Design the lamination for a servo motor's stator: 120 to a 60 mm stack, 360,000 a year.

From the motor's axis outward: the rotor is 53 across, with eight poles, and turns at up to 3,000 rpm. Twelve coils, one round each tooth, have 72 turns of 0.63 wire (0.69 over the enamel), laid by a needle 2.1 wide. Neighbouring coils keep 2.4 apart, and the slots get a 0.25 lining. A wedge closes each slot behind its mouth, so the turns start 29.6 from the axis. The stack is shrunk into an aluminium housing bored 90 H7, which reaches about 100 °C. An insulator on each end has three 1.8 mm pegs at radius 42.7, at 90°, 180° and 270° from the middle of a tooth. Peak torque is 12 N m for the whole stack.

Eight poles at 3,000 rpm give 200 Hz in the iron, so the sheet is thin electrical steel, 0.5, with an insulating coat. At 360,000 a year a progressive die is the obvious tool.

The bore is 54, which leaves an air gap of 0.5. The slot mouth is 2.8, wide enough for the 2.1 needle. Teeth are 7.2 wide. The ring behind the slots carries about 0.58 of a tooth's flux, and its narrowest place, at the slot corners, is 4.0 or 0.56 of a tooth, so the two are loaded nearly alike. Slots from radius 28.5 to 40.6 leave about 43 mm² beside each tooth for turns that need 34.

The outside is 90.15, with limits of 90.125 and 90.22. Hot aluminium lets go of about 0.08, so a mean pair stays 0.07 tight at 100 °C, but the loosest only 0.01. The stack therefore also goes in wet with retaining compound for 180 °C.

Four 2 mm holes sit behind teeth, where the iron is widest. They take the pegs, pilot the strip in the die and line up the stack.

CAD program (CadQuery, mm):

```python
"""Stator sheet."""

import math
import cadquery as cq

STATOR_SEAT = 90
SHEET_T = 0.5
STATOR_D = STATOR_SEAT + 0.15
STATOR_BORE = 54
SLOTS, TOOTH_W, SLOT_MOUTH, SLOT_FROM, SLOT_TO, SLOT_CORNER, TIP_CORNER = 12, 7.2, 2.8, 28.5, 40.6, 0.75, 0.5
SLOT_ANGLE = 360 / SLOTS
PEG_R = 42.7
PEG_HOLE = 2


def tan(degrees):
    return math.tan(math.radians(degrees))


def slot_half(u, inset=0):
    """Half the width of a stator slot at u along its middle, inset from the teeth."""
    return u * tan(SLOT_ANGLE / 2) - (TOOTH_W / 2 + inset) / math.cos(math.radians(SLOT_ANGLE / 2))


def slot_room(inset=0):
    """A slot without its mouth, along x, inset from the iron."""
    half = [(u, slot_half(u, inset)) for u in (SLOT_FROM + inset, SLOT_TO - inset)]
    return (
        cq.Workplane("XY")
        .polyline([(u, -v) for u, v in half] + half[::-1])
        .close()
        .extrude(SHEET_T)
        .edges("|Z and >X")
        .fillet(SLOT_CORNER - inset)
        .edges("|Z and <X")
        .fillet(TIP_CORNER - inset)
    )


def slot_outline():
    """One slot with its mouth, along x."""
    mouth = (
        cq.Workplane("XY")
        .center(SLOT_FROM, 0)
        .rect(2 * (SLOT_FROM - STATOR_BORE / 2 + 1), SLOT_MOUTH)
        .extrude(SHEET_T)
    )
    return slot_room().union(mouth)


result = (
    cq.Workplane("XY")
    .circle(STATOR_D / 2)
    .circle(STATOR_BORE / 2)
    .polarArray(PEG_R, 0, 360, 4)
    .circle(PEG_HOLE / 2)
    .extrude(SHEET_T)
)

slot = slot_outline()
for i in range(SLOTS):
    result = result.cut(slot.rotate((0, 0, 0), (0, 0, 1), (i + 0.5) * SLOT_ANGLE))
```
